- Base of a wafer microscope stand: carries arm, focus unit and electrics. 600 a year.
- Datum: optical axis x = y = 0, x toward the operator, z from the bench.
- Arm: 160 wide, seat z 88, x −373 to −156. M8 threads (−342,±57), (−170,±57); 6 mm dowels (−322,−45), (−170,30); 25 mm cable holes (−344,8), (−344,−25). Through it the head's 59 N act on the axis.
- Focus unit, lowered from above: 128 wide, x 25 to 116, seat z 16. M6 threads (38,±52), (106,±52); dowels (86,−52), (72,52). Its 26.4 mm knob bosses cross both flanks at x 97, z 67.
- Supply 159 x 97 x 30, hung at z 78: M4 (−288,±54), (−198,±54).
- Control board, hung at z 86: M3 (−125,±47), (−11,±47).
- Saddle cover pillars: M3 (−113,±38), z 105.5.
- Flush bottom plate 398 x 156 x 2, from x −370: M4 (−355,±73.5), (−240,±73.5), (−120,±73.5), (0,±73.5).
- Earth wires of mains inlet, rear cover and supply: M4 (−351,41), (−335,41), (−310,57), z 78.
- Front cover, closes the well: takes the place of the flanks above z 77 from x 48 to 120, and of all above z 30 from there forward.
- Hold-down brackets on both flanks, y ±87: M3 at x 56.5, z 12 and 28, and at x 139, z 12.
- M8 lock hole in the flank at −y: x 40, z 41.
- Four 25 x 4 mm feet; width at most 400.
- Wiped with alcohol.

Arm, focus unit and electrics all seat on this part at different heights, and it must still be hollow. That suits a sand casting in A356, milled only where something seats, then painted.

The outer walls are mostly 10 to 16 mm thick. The head loads the arm joint with 59 N x 0.17 m = 10 N m. Over bolt rows 172 mm apart that is 58 N on the rear pair, so a deck 10 mm thick at the bolts is ample. The bolts enter from below.

A well open at the top takes the focus unit. Notches 28 mm wide in both flanks let its knob bosses drop in with 0.8 mm to spare on each side. As cast that is too little: a sand casting scatters by about 1 mm, so a boss can foul its notch. Before the pattern is made, the notches must be widened to 32 mm and their floor lowered from z 53 to 51, which leaves 2.8 mm at the sides and below.

The body is only about 160 mm wide, so two conical wings at the rear set the rear feet 324 mm apart against tipping sideways. A rib in each wing widens to 28 mm to back its 25 mm foot.

The rooms for supply and board open downward, so both can be fitted and reached once the arm is on.

The model, in CadQuery:

```python
"""Base."""

import cadquery as cq
from math import radians, sqrt, tan

Y, Z = cq.Vector(0, 1, 0), cq.Vector(0, 0, 1)
SIDES = (-1, 1)


def pairs(*points):
    """Each point on the left and on the right of the machine."""
    return [(x, side * y, z) for x, y, z in points for side in SIDES]


PITCH = {2: 0.4, 2.5: 0.45, 3: 0.5, 4: 0.7, 5: 0.8, 6: 1, 8: 1.25}
CLEAR = {2: 2.4, 2.5: 2.9, 3: 3.4, 4: 4.5, 5: 5.5, 6: 6.6, 8: 9}
CAP_HEAD = {2: 3.8, 2.5: 4.5, 3: 5.5, 4: 7, 5: 8.5, 6: 10, 8: 13}
COUNTERBORE = {m: head + (0.5 if m < 4 else 1) for m, head in CAP_HEAD.items()}
PRESS = 0.02
DOWEL_D = 6
STOCK = 3
OUTER_DRAFT = 1
DRAFT = 1.5
CAST_R = 4
SHUT_OFF = 3  # lean of the front cover's skirt seams, where the halves of its mould meet
REAR = -373
SOLE = 4
SEAM = 0.4
HALF = 80
STEP_R = 3
PLINTH_Z = 30
JOINT_Z = 88
LEDGE_Z = 108
SADDLE_Z = 163
JOINT_X = -156
FRONT_R, PLINTH_HALF, FOOT_HALF = 150, 85, 81.4
PLINTH_APEX = 171
PANEL_APEX = 156
SKIRT_X, SKIRT_Z, PANEL_X = 48, 77, 120
WING_X, WING_R, WING_TOP_R, WING_REAR = -301, 180, 124, -349
WALL = 10
ROOM_HALF, RIB_X, WELL_X, WELL_Z = 68, -147, 20, 16
COVER_WALL = 2.5
BOTTOM_T = 2
ARM_BOLTS = pairs((-342, 57, JOINT_Z), (-170, 57, JOINT_Z))
ARM_DOWELS = [(-322, -45, JOINT_Z), (-170, 30, JOINT_Z)]
LOCK_PLUG = (40, -81, 41)
RISERS, RISER_D = [(-344, 8, JOINT_Z), (-344, -25, JOINT_Z)], 25  # power and signal wires pass from base to arm
FEET = pairs((WING_X, 162, SOLE), (125, 58, SOLE))
BRACKET_X, BRACKET_PAD_R, BRACKET_HALF = 56.5, 4.5, PLINTH_HALF + 2
BRACKET_SCREWS = [(BRACKET_X, 12), (BRACKET_X, 28), (139, 12)]
DECK_Z, SPOT_FACE_D, BLOCK_PAD = JOINT_Z - WALL, 15, (28, 116, 32, 60)
BOTTOM_PLATE = (-370, 28, 78)
BOTTOM_SCREWS = pairs(*[(x, 73.5, SOLE + BOTTOM_T) for x in (-355, -240, -120, 0)])
TOOLING_HOLES = pairs((-132, 20, LEDGE_Z), (-30, 55, LEDGE_Z))
SADDLE_SCREWS = pairs((-113, 38, SADDLE_Z))
BLOCK_BOLTS = pairs((38, 52, WELL_Z), (106, 52, WELL_Z))
BLOCK_DOWELS = [(86, -52, WELL_Z), (72, 52, WELL_Z)]
KNOB_X, KNOB_Z = 97, 67
SUPPLY_AT = (-243, 0, JOINT_Z - WALL)
SUPPLY_EARS = pairs((-45, 54, 0), (45, 54, 0))
BOARD_AT = (-68, 0, 86)
BOARD_HOLES = pairs((-57, 47, 0), (57, 47, 0))
EARTH_SEATS = [(-351, 41, DECK_Z), (-335, 41, DECK_Z), (-310, 57, DECK_Z)]  # a screw each for the earth wires of inlet, rear cover and supply


def moved(points, by):
    return [(cq.Vector(*p) + by).toTuple() for p in points]


def side_view(y):
    """A workplane with x and z as its axes; it extrudes toward -y."""
    return cq.Workplane("XZ", origin=(0, y, 0))


def cross_view(x):
    """A workplane with y and z as its axes; it extrudes toward +x."""
    return cq.Workplane("YZ", origin=(x, 0, 0))


def outline(points):
    """A closed outline: (u, v) is a corner, (u, v, r) a rounded one, and (u, v, "arc") a point on an arc between its neighbours."""
    corner = lambda k: cq.Vector(*points[k % len(points)][:2])
    edges = [cq.Edge.makeThreePointArc(corner(k - 1), corner(k), corner(k + 1)) if p[-1] == "arc" else cq.Edge.makeLine(corner(k), corner(k + 1))
             for k, p in enumerate(points) if points[(k + 1) % len(points)][-1] != "arc"]
    face = cq.Face.makeFromWires(cq.Wire.assembleEdges(edges))
    for u, v, r in [p for p in points if len(p) == 3 and p[2] not in ("arc", 0)]:
        nearest = min(face.Vertices(), key=lambda vertex: (vertex.Center() - cq.Vector(u, v)).Length)
        face = face.fillet2D(r, [nearest])
    return face.outerWire()


def profile(workplane, points):
    """Draws an outline on a workplane."""
    return workplane.newObject([outline(points).moved(workplane.plane.location)]).toPending()


def oblong(u0, u1, v0, v1, r=0):
    return [(u0, v0, r), (u1, v0, r), (u1, v1, r), (u0, v1, r)]


def both_sides(points):
    """An outline from its half at v > 0."""
    return [*points, *[(p[0], -p[1], *p[2:]) for p in reversed(points) if p[1]]]


def left_and_right(half):
    """An outline from its half at u > 0."""
    return half + [(-p[0], *p[1:]) for p in reversed(half)]


def bowed(back, half, apex, radius, corner, back_corner=0):
    """A plan that is square at one end and an arc at the other."""
    sag = (radius - sqrt(radius**2 - half**2)) * (1 if apex > back else -1)
    return both_sides([(back, half, back_corner), (apex - sag, half, corner), (apex, 0, "arc")])


def drafted(plan0, z0, plan1, z1, edge=0):
    """A solid between two plans, with its edges at z1 rounded."""
    wires = [outline(plan).translate(cq.Vector(0, 0, z)) for plan, z in ((plan0, z0), (plan1, z1))]
    solid = cq.Workplane(obj=cq.Solid.makeLoft(wires, True))
    if edge:
        solid = solid.faces(">Z" if z1 > z0 else "<Z").edges().fillet(edge)
    return solid


def lean(height, angle=OUTER_DRAFT):
    """How far a drafted wall leans over its height."""
    return height * tan(radians(angle))


def cored(x0, x1, y0, y1, mouth, floor, r, floor_r=0, angle=DRAFT):
    """A cast pocket that narrows from its mouth to its floor."""
    s = lean(abs(floor - mouth), angle)
    return drafted(oblong(x0, x1, y0, y1, r), mouth, oblong(x0 + s, x1 - s, y0 + s, y1 - s, r - s), floor, floor_r)


def block(x0, x1, y0, y1, z0, z1):
    return cq.Workplane("XY", origin=(x0, y0, z0)).box(x1 - x0, y1 - y0, z1 - z0, centered=False)


def turned(points):
    """Revolves (r, z) points about z."""
    return profile(cq.Workplane("XZ"), points).revolve(360, (0, 0, 0), (0, 1, 0))


def seams(body, *parts):
    """The edges above the sole where the parts of a body meet, which none of them had before."""
    old = cq.Compound.makeCompound([e for part in parts for e in part.edges().vals()])

    def is_new(edge):
        middle = edge.positionAt(0.5)
        return middle.z > SOLE and cq.Vertex.makeVertex(*middle.toTuple()).distance(old) > 0.001

    return body.edges().filter(is_new)


def joined(body, part, r):
    """Adds a part to a body, with a fillet where they meet."""
    return seams(body.union(part), body, part).fillet(r)


def cast_bosses(tops, d, length):
    """Bosses with draft and a fillet at the root, which lies 'length' from the top."""
    root = d / 2 + lean(length, 2)
    boss = turned([(0, 0), (d / 2, 0), (root, length, 3), (root + 3.5, length), (root + 3.5, length + 1), (0, length + 1)]).val()
    return cq.Workplane().newObject([boss.translate(cq.Vector(*p)) for p in tops])


def drilled(part, places, along, d, depth):
    return part.cut(cq.Workplane().newObject([cq.Solid.makeCylinder(d / 2, depth, cq.Vector(*p), along) for p in places]))


def tapped(part, places, along, m, depth):
    """Blind threads, with the core hole three pitches deeper."""
    part = drilled(part, places, along, m - PITCH[m], depth + 3 * PITCH[m])
    return drilled(part, places, along, m, depth)


def counterbored(part, places, along, m, depth, sink):
    part = drilled(part, places, along, CLEAR[m], depth)
    return drilled(part, places, along, COUNTERBORE[m], sink)


BASE_PARTING = SOLE - STOCK
SADDLE_PILLAR_L = 55
SADDLE_SEATS = moved(SADDLE_SCREWS, -Z * (COVER_WALL + SADDLE_PILLAR_L))
BOARD_SEATS = moved(BOARD_HOLES, cq.Vector(*BOARD_AT))
DECK_SEATS = [*moved(SUPPLY_EARS, cq.Vector(*SUPPLY_AT)), *EARTH_SEATS]


def skirt_seam(x, z, middle):
    """A point of a leaning seam between base and front cover, which passes x at the height 'middle'."""
    return x + lean(middle - z, SHUT_OFF), z


def bracket_screws(side):
    return [(x, side * BRACKET_HALF, z) for x, z in BRACKET_SCREWS]


def bracket_pads(x, z):
    """Seats of the hold-down brackets on both flanks, from the sole up round the screw at (x, z)."""
    r, foot = BRACKET_PAD_R, BRACKET_PAD_R + lean(z)
    pads = profile(side_view(BRACKET_HALF + 1), [(x - foot, BASE_PARTING), (x + foot, BASE_PARTING), (x + r, z + r, r - 0.1), (x - r, z + r, r - 0.1)]).extrude(2 * BRACKET_HALF + 2)
    return pads.intersect(profile(cross_view(0), left_and_right([(BRACKET_HALF, 0), (BRACKET_HALF - lean(2 * z), 2 * z)])).extrude(PLINTH_APEX))


def base_form():
    """The pattern: parted at the sole, with stock on sole, arm joint and pads."""
    floor, back, toe = WELL_Z - 2, WING_REAR - WING_X, skirt_seam(PANEL_X, PLINTH_Z, SKIRT_Z)
    sole, shoulder = ((PLINTH_HALF + lean(PLINTH_Z - z), z) for z in (BASE_PARTING, PLINTH_Z - 1.3))

    s = lean(PLINTH_Z - BASE_PARTING)
    bow = drafted(
        bowed(PANEL_X - 10, sole[0], PLINTH_APEX + 0.4, FRONT_R, 8), BASE_PARTING,
        bowed(PANEL_X - 10 + s, sole[0] - s, PLINTH_APEX + 0.4 - s, FRONT_R - s, 8 - s), PLINTH_Z,
        STEP_R,
    )
    bow = bow.cut(block(PANEL_X - 20, toe[0], -100, 100, 0, PLINTH_Z + 10))
    bow = joined(bow, bracket_pads(*BRACKET_SCREWS[2]), 1.2)

    wing = (
        turned([(0, BASE_PARTING), (WING_R + 0.2, BASE_PARTING), (WING_R - 1.5, PLINTH_Z - 2, 6), (WING_TOP_R + 1, JOINT_Z - 2.2, 8), (0, JOINT_Z - 2.2)])
        .cut(profile(side_view(200), [(back, 0), (back + 1.6, 90), (-200, 90), (-200, 0)]).extrude(400))
        .faces("<X").edges("not <Z").fillet(3)
    )

    body = (
        profile(cross_view(toe[0]), left_and_right([sole, (*shoulder, CAST_R), (FOOT_HALF, PLINTH_Z + 1.3, STEP_R), (HALF, LEDGE_Z)]))
        .extrude(REAR - 5 - toe[0])
        .cut(profile(side_view(90), [(REAR - 5, 0), (REAR - 1.3, 0), (REAR + 0.4, LEDGE_Z), (REAR - 5, LEDGE_Z)]).extrude(180))
        .faces("<X").edges("not (<Z or >Z)").fillet(STEP_R)
    )
    body = joined(body, wing.translate((WING_X, 0, 0)), 2)
    body = joined(body, bracket_pads(*BRACKET_SCREWS[1]), 1.2)
    body = (
        body
        .cut(profile(side_view(90), [(REAR - 5, JOINT_Z + STOCK), (JOINT_X - STOCK, JOINT_Z + STOCK, 3), (JOINT_X - 2, LEDGE_Z), (REAR - 5, LEDGE_Z)]).extrude(180))
        .cut(profile(side_view(90), [skirt_seam(SKIRT_X, LEDGE_Z, JOINT_Z), (*skirt_seam(SKIRT_X, SKIRT_Z, JOINT_Z), 3), (PANEL_X, SKIRT_Z), toe, (PANEL_APEX, LEDGE_Z)]).extrude(180))
        .edges("|X and >Z").fillet(4)
    )

    # of the focus unit
    well = drafted(
        bowed(WELL_X + 2, ROOM_HALF - 2, PLINTH_APEX - 18, FRONT_R, 8, CAST_R), floor,
        bowed(WELL_X, ROOM_HALF, PLINTH_APEX - 16, FRONT_R, 8, CAST_R), LEDGE_Z,
    )
    well = well.faces("<Z").edges().fillet(3)
    x0, x1, y0, y1 = BLOCK_PAD
    for low, high in ((-y1, -y0), (y0, y1)):
        well = well.cut(cored(x0, x1, low, high, floor, WELL_Z + 2, 9, angle=10))
    rims = [e for pad in well.faces("<Z").val().innerWires() for e in pad.Edges()]
    well = well.newObject(rims).fillet(2)

    return (
        body.union(bow)
        .cut(well)
        .cut(cored(WELL_X + 2, 135, -12, 12, floor + 4, 9, 4, 3))  # channel for the panel's wires
        .cut(profile(side_view(90), [(KNOB_X - 14, KNOB_Z - 14, 13), (KNOB_X + 14, KNOB_Z - 14, 13), (KNOB_X + 15, SKIRT_Z + 1), (KNOB_X - 15, SKIRT_Z + 1)]).extrude(180))  # the focus unit drops in here
    )


def base_rooms():
    """What the cores leave hollow, with stock on the bosses"""
    ceiling, foot = DECK_Z + 2, FEET[1][1]

    def hollow(end, far, s=0):
        """The plan of a room in a wing, with its walls moved inward by s."""
        bend = s * tan(radians(22.5))
        return [(end * (3 + s), FOOT_HALF + s, 6 - s), (far - end * s, FOOT_HALF + s, 6 - s), (far - end * s, 190 - s), (end * (14 + s), 190 - s),
                (end * (14 + s), foot - 9 - bend, 10 + s), (end * (3 + s), foot - 20 - bend, 10 - s)]

    # for the supply and the control board; the wires pass an arch in the rib and a notch under the well's wall
    rooms = (
        cored(REAR + WALL, RIB_X - 4, -ROOM_HALF, ROOM_HALF, BASE_PARTING, ceiling, 8, CAST_R)
        .union(cored(RIB_X + 4, WELL_X - WALL, -ROOM_HALF, ROOM_HALF, BASE_PARTING, LEDGE_Z - WALL, 8, CAST_R))
        .union(profile(cross_view(RIB_X - 10), [(-46, BASE_PARTING), (46, BASE_PARTING), (44, 55, 8), (-44, 55, 8)]).extrude(20))
        .union(profile(cross_view(0), [(-13, BASE_PARTING), (13, BASE_PARTING), (12, 26, 3), (-12, 26, 3)]).extrude(WELL_X + 6))
        .cut(profile(side_view(20), [(WELL_X + 6, 0), (WELL_X + 5, 30), (WELL_X + 7, 30)]).extrude(40))
        .cut(cast_bosses(moved(BOARD_SEATS, -Z * 2), 7.5, LEDGE_Z - WALL + 2 - BOARD_AT[2]))
        .cut(cast_bosses(moved(DECK_SEATS + moved(ARM_BOLTS, -Z * WALL), -Z * 2), SPOT_FACE_D - 2, 4))
        .union(cored(PLINTH_APEX - 14, PLINTH_APEX + 10, -34, 34, BASE_PARTING, 13, 4, 2))  # finger grip
    )

    # two in each wing, with a rib out to its foot
    for end, far, edge in ((-1, WING_REAR - WING_X + WALL, 3), (1, 135, 2.5)):
        bowl = turned([(0, BASE_PARTING), (WING_R - WALL, BASE_PARTING), (WING_R - WALL - 1, PLINTH_Z - 6, CAST_R), (WING_TOP_R - 5, DECK_Z, CAST_R), (0, DECK_Z)])
        walls = drafted(hollow(end, far), 0, hollow(end, far, lean(ceiling, DRAFT)), ceiling)
        room = seams(bowl.intersect(walls), bowl, walls).fillet(edge).translate((WING_X, 0, 0))
        rooms = rooms.union(room).union(room.mirror("XZ"))
    return rooms


def base_casting():
    return base_form().cut(base_rooms())


part = (
    base_casting()
    .cut(block(REAR - 5, PLINTH_APEX + 5, -200, 200, 0, SOLE))
    .cut(block(REAR - 5, JOINT_X, -90, 90, JOINT_Z, LEDGE_Z))
    .cut(block(*BLOCK_PAD[:2], -BLOCK_PAD[3], BLOCK_PAD[3], WELL_Z, WELL_Z + STOCK))
)
part = drilled(part, SADDLE_SEATS, Z, SPOT_FACE_D, STOCK)
part = drilled(part, BOARD_SEATS + DECK_SEATS + moved(ARM_BOLTS, -Z * WALL), -Z, SPOT_FACE_D, STOCK)
part = part.cut(
    profile(
        cq.Workplane("XY", origin=(0, 0, SOLE)),
        oblong(BOTTOM_PLATE[0] - SEAM, BOTTOM_PLATE[1] + SEAM, -BOTTOM_PLATE[2] - SEAM, BOTTOM_PLATE[2] + SEAM, 6 + SEAM),
    ).extrude(BOTTOM_T)
)
part = drilled(part, RISERS, -Z, RISER_D, WALL + 1)
part = drilled(part, ARM_BOLTS, -Z, CLEAR[8], WALL + 1)
part = drilled(part, TOOLING_HOLES, -Z, CLEAR[6], WALL + 1)
part = drilled(part, ARM_DOWELS + BLOCK_DOWELS, -Z, DOWEL_D - PRESS, WELL_Z - SOLE)
part = counterbored(part, moved(BLOCK_BOLTS, Z * (SOLE - WELL_Z)), Z, 6, WELL_Z - SOLE, 6.5)
part = drilled(part, SADDLE_SEATS, -Z, 3, WALL)
part = tapped(part, BOARD_SEATS, Z, 3, 8)
part = tapped(part, BOTTOM_SCREWS, Z, 4, 8)
part = drilled(part, DECK_SEATS, Z, 4, WALL + 1)
part = drilled(part, moved([LOCK_PLUG], -Y * 2), Y, 8, 20)  # M8, shut by a plug
for side in SIDES:
    part = tapped(part, bracket_screws(side), Y * -side, 3, 8)

result = part
```
